This is the first barrier against grit and water at each side of a bearing: it turns with the shaft at up to 500 rpm and throws dirt off before it reaches the rubber seal. It sits on a ground steel ring of 94 mm diameter and must hold there without slipping.

Measured from the ball plane, the seal ends at 19 mm, and the countersunk mouths of two screw holes in the ring start at 26.25 mm. Around it the fixed outer ring opens as a cone, from 131.8 mm diameter at 19.6 mm to 133.4 mm at its face, 21 mm out. It works wet and dirty, between -15 and 80 °C. We use 20,000 a year.

A disc with a collar can be pressed from one piece of 1 mm mild steel strip: the hole's edge is drawn up into the collar and sized in a second stroke. Zinc flake protects it from the spray.

The disc is 131.2 mm across and lies from 20 to 21 mm. That leaves 1 mm to the seal and about 0.5 mm to the cone at its narrowest, and it finishes flush with the outer ring, where little can catch it.

The collar's bore is 93.9 mm, so pressing it on stretches it by about 0.1 % and it grips without a fastener. It ends at 26 mm, just before the screw holes. The bend has a 1.5 mm inside radius, more than the strip's thickness, so it draws without cracking.

CAD program (CadQuery, mm):

```python
"""Flinger."""

import cadquery as cq

INNER_R = 47
OUTER_HALF = 21
FLINGER_GRIP = 0.05
FLINGER_T, FLINGER_R, FLINGER_H, FLINGER_BEND = 1, 65.6, 6, 1.5

bore, z = INNER_R - FLINGER_GRIP, OUTER_HALF - FLINGER_T
bend_x = bore + FLINGER_T + FLINGER_BEND

flinger = (
    cq.Workplane("XZ")
    .moveTo(FLINGER_R, z)
    .lineTo(FLINGER_R, OUTER_HALF)
    .lineTo(bend_x, OUTER_HALF)
    .tangentArcPoint((bore + FLINGER_T, OUTER_HALF + FLINGER_BEND), relative=False)
    .lineTo(bore + FLINGER_T, z + FLINGER_H)
    .lineTo(bore, z + FLINGER_H)
    .lineTo(bore, z + FLINGER_BEND + FLINGER_T)
    .tangentArcPoint((bend_x, z), relative=False)
    .close()
    .revolve(360, (0, 0, 0), (0, 1, 0))
)

result = flinger
```
